- Datum: the middle of the battery's footprint on a flat 1.2 mm aluminium floor; x across the rover, y to the rear.
- Keeps a battery of 260 × 125 × 90 mm and 3.2 kg from sliding. Its edges and corners are rounded to a radius of 4 mm. The pack stands on the floor itself.
- If the rover tips on its side, the full 31 N pushes sideways.
- The battery's terminals are on its front face, 14 mm across, with their centres 45 mm up.
- A bent metal strap, 60 mm wide, passes over the pack at y = 0. It comes down close to the pack's ends, and its feet run out to x = ±156, their undersides 4 mm above the floor.
- Under each foot the floor has M4 nuts at x = ±145, y = ±18, flush on top.
- A floor rail begins at y = +67.
- One a year; dry and dusty.

The battery stands on the floor and the strap holds it down, so all that is missing is a fence and something under the strap's feet. A printed PA12 frame gives both, has no sharp edge against the pack and doesn't conduct near the terminals.

The opening is 261 × 126 mm, which leaves 0.5 mm all round. The fence is 2.5 mm thick and 14 mm high, well below the terminals, whose lower edge is at 38 mm. Its rear face lies at y = 65.5, clear of the rail.

At each end a tab, 60 mm wide and 4 mm thick, runs out to x = 156 and fills the space under the strap's foot. Without it the screws would bend the foot down. Two 4.5 mm holes in each tab let the strap's screws clamp the cradle too. Above the tabs the fence is cut away over 62 mm, so the strap can pass close to the pack. Glue holds the frame while the battery is out.

The model, in build123d:

```python
"""Battery cradle. A fence round the battery, with a seat for each foot of the strap"""

from build123d import *

BATTERY = (260, 125, 90)
STRAP_W = 60
CRADLE_T = 4
CLEAR = {3: 3.4, 4: 4.5, 5: 5.5, 6: 6.6}
Z = Vector(0, 0, 1)
UNDER = (Align.CENTER, Align.CENTER, Align.MAX)
CUT = Mode.SUBTRACT


def level(spots, z):
    return [(s[0], s[1], z) for s in spots]


def facing(point, way):
    return Plane(origin=point, z_dir=way).location


def holes(points, way, d, depth):
    """Holes that enter at the points; way points out of the material."""
    with Locations(*[facing(p, way) for p in points]):
        Cylinder(d / 2, depth, align=UNDER, mode=CUT)


def block(x0, x1, y0, y1, z0, z1, mode=Mode.ADD):
    with Locations(((x0 + x1) / 2, (y0 + y1) / 2, (z0 + z1) / 2)):
        Box(abs(x1 - x0), abs(y1 - y0), abs(z1 - z0), mode=mode)


STRAP_SCREWS = [(x * (BATTERY[0] / 2 + 15), y * 18) for x in (-1, 1) for y in (-1, 1)]
STRAP_END = BATTERY[0] / 2 + 26

long, wide = BATTERY[0] + 1, BATTERY[1] + 1
with BuildPart() as cradle:
    with BuildSketch():
        RectangleRounded(long + 5, wide + 5, 6)
    extrude(amount=14)
    block(-STRAP_END, STRAP_END, -STRAP_W / 2, STRAP_W / 2, 0, CRADLE_T)
    block(-STRAP_END, STRAP_END, -STRAP_W / 2 - 1, STRAP_W / 2 + 1, CRADLE_T, 14, CUT)
    with BuildSketch():
        RectangleRounded(long, wide, 3.5)
    extrude(amount=14, mode=CUT)
    holes(level(STRAP_SCREWS, CRADLE_T), Z, CLEAR[4], CRADLE_T)

result = cradle.part
```
